In a small closed gearbox, this gear takes the drive from a motor pinion through a right angle and passes it on, slowing it 3 to 1 at each mesh. It runs free on a fixed 2 mm pin at up to 2,700 rpm and carries 4.5 mN m at stall; 40,000 a year, greased, indoors. Heights are from the motor's axis, which crosses the pin squarely. The motor pinion has 9 teeth of module 0.5, is 5.75 mm over its tips, and lies 5.6 to 9.2 mm from the pin. A 4.2 mm boss round the pin and a rib from radius 6.6 outward support the gear at -4.15. The driven wheel, 33 teeth of module 0.5, turns 11 mm away between -1.4 and 0.4. Another gear on the same pin starts at 1.3.

Three to one from 9 teeth needs 27 crown teeth. A centre distance of 11 mm with a 33-tooth wheel needs an 11-tooth pinion. Both are moulded in one piece of nylon, which runs quietly in grease.

The crown teeth are only 1.1 mm wide, from radius 6.6 to 7.7. Their section changes with the radius to follow the pinion's rolling, and they end under the driven wheel with 0.58 mm to spare. They stand on a 1.1 mm disc whose underside, at -4.1, runs on the boss and the rib. At stall they carry 4.5 / 7.15 = 0.6 N.

The 11-tooth pinion is shifted outward by 0.35 of the module, which thickens its roots, and runs from the disc to 0.7. A 3.6 mm collar, 0.45 mm high, then leaves 0.2 mm of end play between the seats at -4.15 and the next gear, 0.05 mm of it drawn under the disc, and keeps the rubbing radius small. The bore is 2.1 mm. The gate sits on the underside at radius 4.35, between boss and rib, where its stub touches nothing.

The model, in CadQuery:

```python
"""Crown gear."""

from math import acos, cos, pi, radians, sin, tan
import cadquery as cq

PIN_D = 2
RUN = 0.1
MODULE, PRESSURE_ANGLE, BACKLASH, SHIFT = 0.5, 20, 0.1, 0.35  # the backlash comes off the wheels, so that the pinions keep their tips
TEETH = dict(motor=(9, 27), first=(11, 33), second=(16, 28), third=(11, 33))  # pinion and wheel of each stage
CROWN_Z, CROWN_DISC, CROWN_IN, CROWN_OUT, CROWN_TOP = -4.1, 1.1, 6.6, 7.7, 0.7
COLLAR_D = 3.6
COLLAR_H = 0.45
PINION_SHIFT = 0.25


def level(z):
    """The workplane at height z."""
    return cq.Workplane("XY", origin=(0, 0, z))


def half_tooth(teeth, shift, r):
    """Half the angle that an involute tooth takes at radius r, in radians. Pinions are shifted out, and wheels in."""
    alpha = radians(PRESSURE_ANGLE)
    there = acos(min(1, MODULE * teeth / 2 * cos(alpha) / r))
    thickness = MODULE * (pi / 2 + 2 * shift * tan(alpha)) - (BACKLASH if shift < 0 else 0)
    return thickness / (MODULE * teeth) + tan(alpha) - alpha - tan(there) + there


def spur(teeth, shift, z):
    """The outline of an involute wheel with rounded roots and a tooth on +X."""
    pitch = MODULE * teeth / 2
    root, tip = pitch + MODULE * (shift - 1.25), pitch + MODULE * (shift + 1)
    start, gullet = pitch * cos(radians(PRESSURE_ANGLE)), root + MODULE / 4
    radii = [start + (tip - start) * k / 3 for k in range(4)]
    polar = lambda r, a: (r * cos(a), r * sin(a))
    step = 2 * pi / teeth
    foot = half_tooth(teeth, shift, start)
    land = half_tooth(teeth, shift, tip)
    outline = level(z).moveTo(*polar(gullet, -foot))
    for k in range(teeth):
        a = k * step
        rising = [polar(r, a - half_tooth(teeth, shift, r)) for r in radii]
        falling = [polar(r, a + half_tooth(teeth, shift, r)) for r in reversed(radii)]
        outline = (
            outline.lineTo(*rising[0])
            .spline(rising[1:], includeCurrent=True)
            .threePointArc(polar(tip, a), polar(tip, a + land))
            .spline(falling[1:], includeCurrent=True)
            .lineTo(*polar(gullet, a + foot))
            .threePointArc(polar(root, a + step / 2), polar(gullet, a + step - foot))
        )
    return outline.close()


def crown_tooth(r):
    """Section of a crown tooth at radius r: the rack that the motor pinion would roll on there."""
    pinion, crown = TEETH["motor"]
    rolling = r * pinion / crown
    slope = tan(acos(MODULE * pinion / 2 * cos(radians(PRESSURE_ANGLE)) / rolling))
    half = pi * r / crown - rolling * half_tooth(pinion, PINION_SHIFT, rolling) - BACKLASH / 2
    foot, tip = CROWN_Z + CROWN_DISC, -MODULE * (pinion / 2 + PINION_SHIFT - 0.8)
    width = lambda z: max(half - (z + rolling) * slope, 0.08)
    points = [(-width(foot), foot - 0.1), (width(foot), foot - 0.1), (width(foot), foot), (width(tip), tip), (-width(tip), tip), (-width(foot), foot)]
    return cq.Wire.makePolygon([cq.Vector(r, y, z) for y, z in points], close=True)


def make_crown_gear():
    disc = level(CROWN_Z).circle(CROWN_OUT + 0.15).extrude(CROWN_DISC)
    tooth = cq.Solid.makeLoft([crown_tooth(CROWN_IN), crown_tooth(CROWN_OUT)], True)
    teeth = cq.Workplane("XY").polarArray(0, 0, 360, TEETH["motor"][1]).eachpoint(lambda loc: tooth.moved(loc))
    pinion = spur(TEETH["first"][0], SHIFT, CROWN_Z + CROWN_DISC).extrude(CROWN_TOP - CROWN_Z - CROWN_DISC)
    collar = level(CROWN_TOP).circle(COLLAR_D / 2).extrude(COLLAR_H)
    return (
        disc.union(teeth)
        .union(pinion)
        .union(collar)
        .faces("<Z")
        .workplane(origin=(0, 0, CROWN_Z))
        .hole(PIN_D + RUN)
    )


result = make_crown_gear()
```
